- Carries a sweeper's electronics tower; road spray below. 200 yearly.
- Datum: rear axle x = 0, vehicle middle y = 0.
- Supports: two 40 mm wide bars, x = 607 and 880, to y = ±452.
- Room: x 587–1,050, y ±457. At x = 757 a 24 mm sensor projects 15 mm inward from each side, plus its lead.
- Posts, 30 mm square: x = 602 and 880, y = ±220.
- Passing through: 100 mm pipe (700, 0); leads x 785–855, y ±190; actuator neck 16 × 19.6 (660, −100), fitted from below with its eye, 26 × 19.6, going through first; its mount stands on the floor and loads it with 750 N.
- Tank, 23 kg, centred (820, 330); M6 rods at y = 242, 418.
- M5 unit screws, fitted from above, x: y
  - 947, 1,033: −193, 3
  - 990: −398, −252, 62, 188
  - 850: −413, −247
  - 745: −393, −267
  - 735: −188, −82
  - 700: 82, 208
  - 633: −393, −287

One flat plate can do this: laser-cut S235, 5 mm thick, welded to both bars and powder coated. Eighteen unit screws go in from above with no reach below, so their holes are tapped. Five millimetres gives M5 six turns of thread; a thinner sheet would need a rivet nut at each.

The actuator is the hardest point load. Its 750 N acts 33 mm from the rear bar's edge, or 25 N m. Spread over 100 mm of plate that is about 60 MPa.

The plate is 463 × 912 mm and stops 1 mm short of the side panels. Notches 28 wide and 22 deep leave room behind the sensors for their leads. The pipe gets a 104 mm hole, so it can be lowered through without scraping. The leads share one slot of 70 × 380 with 12 mm corners, and the actuator's neck passes a slot of 30 × 20. Two 6.6 mm holes take the tank's rods.

The part in CadQuery (millimetres):

```python
"""Tower floor."""

import cadquery as cq

HALF_W = 460
SKIN = 3
SONARS = [(833, 559), (593, 1070), (757, 432), (1300, 555)]
SQUARE = (40, 40, 3)
CLEAR = {3: 3.4, 4: 4.5, 5: 5.5, 6: 6.6, 8: 9, 10: 11, 12: 13.5}
LUG_GAP = 20
BAR_Z = 405
BAR_TOP = BAR_Z + SQUARE[1] / 2
PANEL_Y = HALF_W - SKIN
FLOOR_X, FLOOR_Y, FLOOR_Z, SONAR_NOTCH = (587, 1050), PANEL_Y - 1, BAR_TOP + 5, (28, 44)
MID_SHELF_Z = 680
TOP_SHELF_Z = 915
CABLE_SLOT = (785, -190, 855, 190)
TANK_AT = (820, 330)
TANK_ROD_Y = 88
UNITS = {"Traction controller": ((110, 180, 60), (990, -95, FLOOR_Z), 8),
         "Water pump": ((70, 110, 60), (990, 125, FLOOR_Z), 4),
         "Converter 24 V": ((100, 130, 50), (990, -325, FLOOR_Z), 3),
         "Main contactor": ((90, 150, 70), (850, -330, FLOOR_Z), 7),
         "Second contactor": ((60, 90, 65), (735, -135, FLOOR_Z), 3),
         "Fuse box": ((50, 110, 50), (745, -330, FLOOR_Z), 7),
         "Service switch": ((56, 90, 170), (633, -340, FLOOR_Z), 5),
         "Drive distributor": ((100, 110, 50), (700, 145, FLOOR_Z), 10),
         "Converter 12 V": ((90, 70, 40), (690, -135, MID_SHELF_Z), 3),
         "Autonomy computer": ((170, 190, 70), (1085, -85, MID_SHELF_Z), 11),
         "Router": ((100, 110, 30), (1110, 115, MID_SHELF_Z), 2),
         "Safety relay": ((90, 110, 60), (960, 115, MID_SHELF_Z), 15),
         "Stop receiver": ((60, 70, 40), (690, 135, MID_SHELF_Z), 1),
         "Sensor hub": ((110, 170, 36), (990, -90, TOP_SHELF_Z), 9),
         "Speaker": ((80, 60, 80), (690, -142, TOP_SHELF_Z), 1)}
MOUTH_JACK_AT = (660, -100)
RISER_X = 700
PICKUP_D = 100
SIDES = (-1, 1)  # right, left


def patch(x0, y0, x1, y1, t, r):
    """A plate on XY between two corners, with rounded corners."""
    return (
        cq.Workplane("XY")
        .moveTo((x0 + x1) / 2, (y0 + y1) / 2)
        .rect(x1 - x0, y1 - y0)
        .extrude(t)
        .edges("|Z")
        .fillet(r)
    )


def corners(x, y, about=(0, 0)):
    return [(about[0] + i * x, about[1] + k * y) for i in SIDES for k in SIDES]


def unit_screws(name):
    """The spots of a unit's screws in its flange."""
    (length, width, _), (x, y, _), _ = UNITS[name]
    return corners(length / 2 - 12, width / 2 + 8, (x, y)) if length > 100 else [(x, y + side * (width / 2 + 8)) for side in SIDES]


def unit_holes(level):
    return [spot for name, (_, place, _) in UNITS.items() if place[2] == level for spot in unit_screws(name)]


thickness = FLOOR_Z - BAR_TOP

result = patch(FLOOR_X[0], -FLOOR_Y, FLOOR_X[1], FLOOR_Y, thickness, 6).cut(patch(*CABLE_SLOT, thickness, 12))

for side in SIDES:
    x, y = SONARS[2][0], side * FLOOR_Y
    w, h = SONAR_NOTCH
    result = result.cut(patch(x - w / 2, y - h / 2, x + w / 2, y + h / 2, thickness, 4))

openings = (
    cq.Workplane("XY")
    .moveTo(RISER_X, 0)
    .circle(PICKUP_D / 2 + 2)
    .moveTo(*MOUTH_JACK_AT)
    .rect(30, LUG_GAP)
    .extrude(thickness)
)
screw_holes = cq.Workplane("XY").pushPoints(unit_holes(FLOOR_Z)).circle(5 / 2).extrude(thickness)
rod_holes = (
    cq.Workplane("XY")
    .pushPoints([(TANK_AT[0], TANK_AT[1] + side * TANK_ROD_Y) for side in SIDES])
    .circle(CLEAR[6] / 2)
    .extrude(thickness)
)

result = result.cut(openings).cut(screw_holes).cut(rod_holes)
```
